On a wafer aligner, a 200 mm wafer turns 47 mm above a flat deck. If it slips off, it or its pieces must not slide over the deck's side edges. This part closes one such edge.

1. The deck's edge is straight for 186 mm. Measure x from the middle of that length.
2. Brackets stand on the deck 6.5 mm in from the edge, at x 68 to 86 on both sides of the middle. The part fits between them and the edge.
3. The deck has holes for M2 screws from below, 3 mm in from the edge, at x 0 and ±77. The screws stand 4.2 mm out of its top.
4. The load is a 53 g wafer that drops from its place.
5. It is wiped clean in a cleanroom, and hands pass over its ends.
6. 120 a year.

A falling wafer brings 0.053 x 9.81 x 0.047 = 0.024 J, so strength decides nothing here. The part only has to be a wall that stays put and wipes clean.

It is a plain bar of 6061, milled and anodised, 184 mm long to cover the straight edge. The strip between brackets and edge is 6.5 mm wide. At 5 mm thick, the bar leaves 1 mm to the brackets and 0.5 to the edge. It stands 10 mm high, many times a wafer's thickness.

Three blind M2 threads, 5 mm deep, take the screws from below, so no hole or head on top collects dust. Each has 1.5 mm of wall on both sides. The upper corners at the ends are cut off by 4 mm where hands pass. Left sharp, the long upper edges and those down the ends would snag wipes and gloves, so they have a 0.3 mm chamfer. The short edges across the bar at the cut corners are 135 degrees, as blunt as those that a chamfer leaves. The foot stays sharp, so that no groove along the deck collects dust.

CAD program (build123d, mm):

```python
"""Fence. It keeps a dropped wafer from sliding over one side edge of the deck."""

from build123d import *

BREAK = 0.3  # chamfer on milled edges
DRILL_POINT = 0.3  # length of a 118 degree point, in diameters
PITCH = {2: 0.4, 2.5: 0.45, 3: 0.5, 4: 0.7, 5: 0.8, 6: 1}
SCREWS = {
    "Base screw": ("ISO4762", 6, 16),
    "Deck screw": ("ISO4762", 5, 12),
    "Fence screw": ("ISO4762", 2, 10),
    "Post screw": ("ISO7380", 4, 16),
    "Cover screw": ("ISO7380", 3, 8),
    "Housing screw": ("ISO4762", 4, 10),
    "Bearing cap screw": ("ISO4762", 2.5, 8),
    "Motor screw": ("ISO4762", 3, 30),
    "Encoder screw": ("ISO4762", 2.5, 6),
    "Chuck screw": ("ISO4762", 3, 10),
    "Frame screw": ("ISO4762", 4, 16),
    "Optics board screw": ("ISO4762", 2, 5),
    "Sensor cover screw": ("ISO7380", 2.5, 6),
    "Presence screw": ("ISO4762", 3, 16),
    "Nest sensor screw": ("ISO4762", 2, 8),
    "Pad screw": ("ISO4762", 3, 12),
    "Manifold screw": ("ISO4762", 3, 10),
    "Valve screw": ("ISO4762", 2.5, 16),
    "Switch screw": ("ISO4762", 2.5, 20),
    "Controller screw": ("ISO4762", 3, 6),
    "Clip screw": ("ISO4762", 3, 6),
    "Tie post screw": ("ISO4762", 3, 10),
    "Earthing screw": ("ISO4762", 3, 5),
}
THREAD_DEPTH = {  # of blind holes
    "Base screw": 14, "Deck screw": 11, "Fence screw": 5, "Post screw": 9.5, "Bearing cap screw": 6, "Motor screw": 7, "Chuck screw": 6.5,
    "Optics board screw": 4, "Sensor cover screw": 5.5, "Presence screw": 6.5, "Manifold screw": 6.5, "Valve screw": 5, "Earthing screw": 5.5,
    "Nest sensor screw": 5.5, "Switch screw": 5, "Clip screw": 5.5, "Tie post screw": 6.5,
}
NEST_X = 77
FENCE_L, FENCE_T, FENCE_H, FENCE_CORNER = 184, 5, 10, 4
UP = (Align.CENTER, Align.CENTER, Align.MIN)
DOWN = (Align.CENTER, Align.CENTER, Align.MAX)
CUT = Mode.SUBTRACT


def facing(point, way):
    """A place on a face whose outward normal is way."""
    return Plane(point, x_dir=(0, 1, 0) if way[0] else (1, 0, 0), z_dir=way).location


def underneath(points, z):
    return [facing((x, y, z), (0, 0, -1)) for x, y in points]


def flat_hole(d, depth):
    Cylinder(d / 2, depth, align=DOWN, mode=CUT)


def blind_hole(d, depth):
    flat_hole(d, depth)
    with Locations((0, 0, -depth)):
        Cone(0, d / 2, DRILL_POINT * d, align=DOWN, mode=CUT)


def tapped_hole(m, depth):
    flat_hole(m, depth)
    blind_hole(m - PITCH[m], depth + 3 * PITCH[m])


def screw_hole(name):
    tapped_hole(SCREWS[name][1], THREAD_DEPTH[name])


FENCE_SCREW_X = (-NEST_X, 0, NEST_X)

with BuildPart() as fence:
    Box(FENCE_L, FENCE_T, FENCE_H, align=UP)
    chamfer(fence.edges().filter_by(Axis.Y).group_by(Axis.Z)[-1], FENCE_CORNER)
    chamfer(fence.edges().filter_by(Plane.XZ).sort_by(Axis.Z)[2:], BREAK)  # all round both sides but for the foot
    with Locations(underneath([(x, 0) for x in FENCE_SCREW_X], 0)):
        screw_hole("Fence screw")

result = fence.part
```
